The turning sleeve of a rotary air joint: it brings two air lines from a fixed housing to a flange in front. Up to 300 rpm, 6 bar, damp shop air.

From the front face, to the rear:

- It slides on a 24.98 mm shaft and is clamped endwise between the flange at 0 and a disc at 84.
- Bearings: 45 × 58 × 7 at 2 to 9, and 35 × 47 × 7 at 72 to 79, the latter held by a 35 × 1.5 circlip. Their inner rings turn with the sleeve.
- PTFE glide rings for a 40 mm track at 22, 32 and 42. The housing's air grooves are at 27 and 37. The rings are already in the housing when it is pushed on from the rear.
- The flange's air holes are at 16.5 mm radius, at 60° (groove 27) and 240° (groove 37), each inside a 4 × 1 O-ring sunk in the flange. A 4 mm pin stands out 5 mm at 17.5 mm radius, 330°. Angles run anticlockwise, seen from the front.

Yearly need: 50.

PTFE rings last only on a hard, fine track, and damp air rusts plain steel. So the sleeve is turned from stainless 420, which can be induction hardened, and the track is plunge ground to Ra 0.2.

The diameters fall toward the rear: 45 for the front bearing, 40 for the track, 38 behind it, 35 for the rear bearing. The front bearing thus never touches the track, and the glide rings pass the rear seat and circlip groove freely. A cone 4 mm long, 14° to the axis, then opens them onto the track.

Each air line is a 3.3 mm drilling from the front at 16.5 mm radius. It leaves 2.35 mm to the bore and 1.85 mm to the track. A 3 mm cross hole meets it under its groove, with a broken edge for the seals. The drillings end before the thinner rear part.

A shoulder, 49 mm across and 2 thick, locates the front bearing. The pin hole has 0.1 mm play, since the shaft does the centring.

CAD program (build123d, mm):

```python
"""Union rotor. The seals' track is hardened, and plunge ground to Ra 0.2.

Built about z: the front face is at z = 0, and the rear end at z = -84.
Places named y count rearward along the machine, where the front face is at 106.
"""

import math
from build123d import *

EDGE = 0.5  # lead-in of bores, spigots and shaft ends
BREAK = 0.3  # broken edge at holes and on small pieces
DRILL_POINT = 140
PIN_PLAY = 0.1  # a pin that only clocks a piece on its spigot has this play in that piece
BODY_LENGTH = 70
ADAPTER_THICK = 18
ROTOR_Y, ROTOR_FLANGE, ROTOR_LENGTH = BODY_LENGTH + ADAPTER_THICK, 18, 102
SLEEVE_Y, ROTOR_SHOULDER_D, ROTOR_SHOULDER = ROTOR_Y + ROTOR_FLANGE, 49, 2
FRONT_THIN, REAR_THIN, THIN_BEARING_WIDTH = (45, 58), (35, 47), 7  # bore and outside of the bearings 6809 and 6807
REAR_THIN_BEARING_Y = 178
TRACK_D, TRACK_YS, TRACK_LEAD, TRACK_TAIL_D = 40, (116, 154), 4, 38  # with a 14 degree cone for the seals
SLEEVE_GROOVE_D = 33
SLEEVE_GROOVE_WIDTH = 1.6
PASSAGES = ((60, 133), (240, 143))  # angle in the rotor and y of the ring groove
PASSAGE_R, PASSAGE_D, CROSS_HOLE_D = 16.5, 3.3, 3
PIN_D = 4
PIN_AT = (17.5, 330)
PIN_HOLE_DEPTH = 6.5
FLINGER_Y = ROTOR_Y + ROTOR_LENGTH
SPINDLE_D = 25
JOURNAL_OVER = 0.01


def polar(r, angle):
    return r * math.cos(math.radians(angle)), r * math.sin(math.radians(angle))


def chamfered(corners):
    """The points of a closed outline; a corner given as (a, b, c) is chamfered by c."""
    points = []
    for before, corner, after in zip(corners[-1:] + corners[:-1], corners, corners[1:] + corners[:1]):
        here = Vector(corner[:2])
        if len(corner) == 2:
            points.append(here)
        else:
            points += [here + (Vector(other[:2]) - here).normalized() * corner[2] for other in (before, after)]
    return [(p.X, p.Y) for p in points]


def outline(corners, plane=Plane.XZ):
    """A sketch of straight edges; on the default plane its corners are (radius, z)."""
    with BuildSketch(plane) as sketch:
        with BuildLine():
            Polyline(*chamfered(corners), close=True)
        make_face()
    return sketch.sketch


def band(inner_d, outer_d, front, width):
    """The section of a groove or plain ring."""
    return outline([(inner_d / 2, front), (outer_d / 2, front), (outer_d / 2, front - width), (inner_d / 2, front - width)])


def point_length(d):
    return d / 2 / math.tan(math.radians(DRILL_POINT / 2))


def drilled(d, depth, lead=0):
    """A drilled hole down -z, with the drill's point."""
    mouth = [(d / 2 + lead, 0), (d / 2, -lead)] if lead else [(d / 2, 0)]
    with BuildPart() as hole:
        revolve(outline([(0, 0), *mouth, (d / 2, -depth), (0, -depth - point_length(d))]), Axis.Z)
    return hole.part


def radial(angle, r, z):
    """A place on a round piece whose own z points away from the axis, and its x to the rear."""
    return Rot(0, 0, angle) * Pos(r, 0, z) * Rot(0, 90, 0)


def ring_of(r, angles, z=0, rear=False):
    """Places on a bolt circle, facing the front or the rear."""
    return [Pos(*polar(r, a), z) * Rot(180 * rear, 0, 0) for a in angles]


FRONT_THIN_BEARING_Y, SLEEVE_CLIP_Y = SLEEVE_Y + ROTOR_SHOULDER, REAR_THIN_BEARING_Y + THIN_BEARING_WIDTH
FRONT_SEAT_R, REAR_SEAT_R = (FRONT_THIN[0] + JOURNAL_OVER) / 2, (REAR_THIN[0] + JOURNAL_OVER) / 2  # k5: the turning rings are the tight ones
ROTOR_STATIONS = [
    (SPINDLE_D / 2, SLEEVE_Y, EDGE), (ROTOR_SHOULDER_D / 2, SLEEVE_Y, BREAK), (ROTOR_SHOULDER_D / 2, FRONT_THIN_BEARING_Y), (FRONT_SEAT_R, FRONT_THIN_BEARING_Y),
    (FRONT_SEAT_R, TRACK_YS[0], EDGE), (TRACK_D / 2, TRACK_YS[0]), (TRACK_D / 2, TRACK_YS[1]), (TRACK_TAIL_D / 2, TRACK_YS[1] + TRACK_LEAD),
    (TRACK_TAIL_D / 2, REAR_THIN_BEARING_Y), (REAR_SEAT_R, REAR_THIN_BEARING_Y), (REAR_SEAT_R, FLINGER_Y, EDGE), (SPINDLE_D / 2, FLINGER_Y, EDGE)]
ROTOR_SECTION = [(r, SLEEVE_Y - y, *edge) for r, y, *edge in ROTOR_STATIONS]

with BuildPart() as rotor:
    revolve(outline(ROTOR_SECTION), Axis.Z)
    revolve(band(SLEEVE_GROOVE_D, TRACK_D, SLEEVE_Y - SLEEVE_CLIP_Y, SLEEVE_GROOVE_WIDTH), Axis.Z, mode=Mode.SUBTRACT)
    # Each passage: a drilling from the front, and a cross hole under its ring groove, whose edge is broken for the seals
    for angle, groove_y in PASSAGES:
        with Locations(*ring_of(PASSAGE_R, (angle,))):
            add(drilled(PASSAGE_D, groove_y + CROSS_HOLE_D / 2 - SLEEVE_Y), mode=Mode.SUBTRACT)
        with Locations(radial(angle, TRACK_D / 2, SLEEVE_Y - groove_y)):
            add(drilled(CROSS_HOLE_D, TRACK_D / 2 - PASSAGE_R, BREAK), mode=Mode.SUBTRACT)
    with Locations(*ring_of(PIN_AT[0], PIN_AT[1:])):
        add(drilled(PIN_D + PIN_PLAY, PIN_HOLE_DEPTH, BREAK), mode=Mode.SUBTRACT)

result = rotor.part
```
